This cover closes the back of a brake motor, guards the fan and leads its air forward into the housing's fins. Measure backwards from the line of its four fixing screws.

- Fixing: four lugs at 90°, one of them at the top, turned to Ø197.9, from -12.5 to +8, each with an M5 thread at 0.
- Fins: they end at -20 and reach about 101 mm from the axis.
- Fan: Ø170, from 118 to 144. The shaft ends at 147.
- Hand lever: Ø10, upright at 75. Where it leaves the cover, 100 mm above the axis, it swings back to 92.5. It is fitted last.
- Lever guard: a flat steel plate, 82 x 64 x 1.5, with a 38 x 11.5 slot, to be carried under the lever's opening and centred at 82.

A 12 mm test finger must not reach the fan. Stay within 120 mm of the axis, screw heads included, and end before 214. No load beyond knocks. Wet, dusty halls up to 40 °C. 4,000 a year.

A deep round cover with a closed end suits drawing: one piece of 1 mm DC01, with no seam to leak air. The blank is about Ø412 for a Ø200 shell, a ratio of 2.1, so it is drawn in two stages. Grille, slot and screw holes are pierced afterwards, because drawing would distort them. Paint protects it from the wet.

- **Bore Ø198.** It sits on the lugs with 0.05 mm all round, so the screws don't pull it out of shape.
- **Length 177.** The front edge lies at -17, 3 mm behind the fins, and aims the air into them. The end leaves 15 mm behind the blades.
- **End corner.** A 45° slope with 12 mm radii eases the draw.
- **Grille.** The 112 square holes of 8 mm stop the finger and still open 112 × 64 = 7,170 mm².
- **Lever slot, 58 x 16.** It clears the lever by 3 mm on each side. The plate welded beneath narrows the way in to 11.5 mm, less than the finger.

The model, in CadQuery:

```python
"""Cowl.

Z = 0 is the front edge, 17 mm ahead of the fixing screws; Z points backwards and Y up, toward the lever.
Names that end in _X count from the motor's flange face, which puts the screws at 246.
"""

import math
import cadquery as cq

COWL_X, COWL_D, COWL_L, COWL_CONE, COWL_T, COWL_SCREW_X = 229, 200, 177, 20, 1, 246
LEVER_SLOT_X, LEVER_SLOT_L, LEVER_SLOT_W = 328, 58, 16
GRILLE_R, GRILLE_HOLE, GRILLE_PITCH, COWL_HOLE = 66, 8, 11, 5.8


def grille():
    steps = [GRILLE_PITCH * (i - 5.5) for i in range(12)]
    return [(x, y) for x in steps for y in steps if math.hypot(x, y) < GRILLE_R]


def cowl_form(inset):
    r, end, cone = COWL_D / 2 - inset, COWL_L - inset, COWL_CONE - inset * (1 - math.tan(math.radians(22.5)))
    return (
        cq.Workplane("XZ")
        .polyline([(0, 0), (r, 0), (r, end - cone), (r - cone, end), (0, end)])
        .close()
        .revolve(360, (0, 0, 0), (0, 1, 0))
        .edges("%CIRCLE and (not <Z)")
        .fillet(12 - inset)
    )


lever_slot = (
    cq.Workplane("XZ", origin=(0, COWL_D / 2 + 1, LEVER_SLOT_X - COWL_X))
    .slot2D(LEVER_SLOT_L, LEVER_SLOT_W, 90)
    .extrude(5)
)

# Each drill passes through both sides of the cowl
screw_origin = (0, 0, COWL_SCREW_X - COWL_X)
screws_y = cq.Workplane("XZ", origin=screw_origin).circle(COWL_HOLE / 2).extrude(COWL_D, both=True)
screws_x = cq.Workplane("YZ", origin=screw_origin).circle(COWL_HOLE / 2).extrude(COWL_D, both=True)

grille_holes = (
    cq.Workplane("XY", origin=(0, 0, COWL_L))
    .pushPoints(grille())
    .rect(GRILLE_HOLE, GRILLE_HOLE)
    .extrude(2 * COWL_T, both=True)
)

result = (
    cowl_form(0)
    .cut(cowl_form(COWL_T))
    .cut(lever_slot)
    .cut(screws_y)
    .cut(screws_x)
    .cut(grille_holes)
)
```
